- Purpose: steady the head of a tow bracket under a pallet truck's pump, and stop the steering at 83° each way.
- Datum: steering axis, in the pump's underside; y to the rear.
- Pump: flat underside, 92 mm wide, with M8 threads at x = ±32, y = −104.
- Bracket's post: 41 mm wide, rear face at y = −159; the tab is fixed to it.
- Steering stops: two lugs on the crossbar below, 50 to 66 mm from the axis, their tops 1.5 mm under the pump. At full lock each one's face stands 24 mm from the tab's middle line.
- The crossbar turns underneath, 8 mm below the pump at its hub and 15 mm below at the screws.
- Ahead of y = −122 a lifting arm passes at full lock: stay within 20 mm of the middle.
- Loads: 6 kN sideways from a lug, 2.3 kN rearward from the post.
- 400 a year, used over a floor that is washed weekly.

One flat plate can do both jobs. Six millimetres of S355 leave 2 mm above the crossbar's hub and still overlap the lugs by 4.5 mm.

The rear end is a tongue 48 mm wide, so its edges meet the lugs at exactly 83°. It ends 46 mm from the axis, which covers the lugs' full length. A lug pushes it sideways 32 mm from its root: 6,000 × 32 / 2,304 mm³ = 83 MPa.

In the middle the tab spreads to 90 mm, just inside the pump's outline, to reach the screws. They are countersunk, because the crossbar passes 9 mm beneath the plate there and an M8 cap head would leave only 1 mm. Toward the post the tab narrows to 32 mm, to let the lifting arm by.

The outline is laser cut with rounded inner corners. The tab is then drilled, countersunk, welded to the post and zinc plated with the bracket.

The model, in CadQuery:

```python
"""Tow tab."""

import cadquery as cq

SIDES = (-1, 1)
TONGUE_HALF = 24
TONGUE_Y = -46
TAB_T = 6
TAB_SCREW_X = 32
TAB_SCREW_Y = -104
HINGE_Y = -169
TOW_POST_T = 20
ANCHOR_Y = HINGE_Y + TOW_POST_T / 2
TAB_NECK = 16


def both(points):
    """The right half of an outline, and its mirror image."""
    return [*points, *[(-x, y) for x, y in points[::-1]]]


def make_tow_tab():
    """It holds the post's head, and its tongue stops the steering. Origin: on the steering axis, in its top face."""
    wide, rear = TAB_SCREW_X + 13, TAB_SCREW_Y + 14
    corners = [
        (TAB_NECK, TAB_SCREW_Y - 18, 8),
        (wide, TAB_SCREW_Y - 14, 10),
        (wide, rear, 10),
        (TONGUE_HALF, rear, 6),
        (TONGUE_HALF, TONGUE_Y, 3),
    ]
    half = [(TAB_NECK, ANCHOR_Y), *[(x, y) for x, y, _ in corners]]
    tab = cq.Workplane("XY").polyline(both(half)).close().extrude(-TAB_T)
    for x, y, radius in corners:
        for side in SIDES:
            corner = cq.selectors.NearestToPointSelector((side * x, y, -TAB_T / 2))
            tab = tab.edges(corner).fillet(radius)
    return (
        tab.faces("<Z")
        .workplane(origin=(0, TAB_SCREW_Y, -TAB_T))
        .pushPoints([(side * TAB_SCREW_X, 0) for side in SIDES])
        .cskHole(9, 18, 90)
    )


result = make_tow_tab()
```
